The upper arm of a small robot is a box that swings sideways at the shoulder, from 45° inwards to 80° outwards. A servo drives its front; this plate closes its back and carries the second bearing.

Take the swing axis as datum. The bearing is a fixed plastic bush of 3.95 mm diameter, with 2.4 mm between its shoulders. The arm's two side plates have their inner faces 18 mm apart, centred on the axis. Each is 2 mm thick and has an upright slot, 8.55 × 2.25 mm, with its middle 16.8 mm below the axis.

When the neighbouring joint stalls at 0.2 N m, front and rear bearings take it as a couple, 36 mm apart. Build 400 a year for indoor use.

The couple puts 0.2 / 0.036 = 5.6 N on the bush. That's small, so a flat plate of 2 mm cast acrylic, cut by laser, will do: the pressure in the hole is 5.6 / (3.95 × 2) = 0.7 MPa.

The hole is reamed to 4 mm, since a loose bearing here would show as a wobbling hand. The 2 mm sheet leaves 0.2 mm of end play on each side between the bush's shoulders.

The top is a 9.7 mm radius about the axis, so its outline stays the same as the arm swings. Below, the plate is 18 mm wide, which sets the distance between the side plates, and it ends 22.5 mm under the axis. An 8.4 mm tab on each side enters the slots and ends flush. A 9 × 1.5 mm slot lies between the tabs.

The model, in CadQuery:

```python
"""Arm rear plate."""

import cadquery as cq

T = 2  # cast acrylic sheet, within 0.16
TAB_LEAD_IN = 0.5
NARROW = 18
BUSH_HOLE = 4
ROUND_END = 9.7
ARM_PLATE_END, ARM_TAB, TIE_SLOT = 22.5, (-16.8, 8.4), (0.5, -17, 9, 1.5)


def tabs(at, length, across):
    """A tab with chamfered corners on each of two opposite edges that lie `across` apart."""
    return (
        cq.Workplane("XY", origin=(*at, 0))
        .box(across + 2 * T, length, T, centered=(True, True, False))
        .edges("|Z")
        .chamfer(TAB_LEAD_IN)
    )


def arm_blank():
    return (
        cq.Workplane("XY", origin=(0, -ARM_PLATE_END, 0))
        .box(NARROW, ARM_PLATE_END, T, centered=(True, False, False))
        .edges("|Z and <Y")
        .fillet(1)
        .union(cq.Workplane("XY").circle(ROUND_END).extrude(T))
        .union(tabs((0, ARM_TAB[0]), ARM_TAB[1], NARROW))
        .cut(cq.Workplane("XY").center(*TIE_SLOT[:2]).rect(*TIE_SLOT[2:]).extrude(T))
    )


plate = arm_blank().cut(cq.Workplane("XY").circle(BUSH_HOLE / 2).extrude(T))

result = plate
```
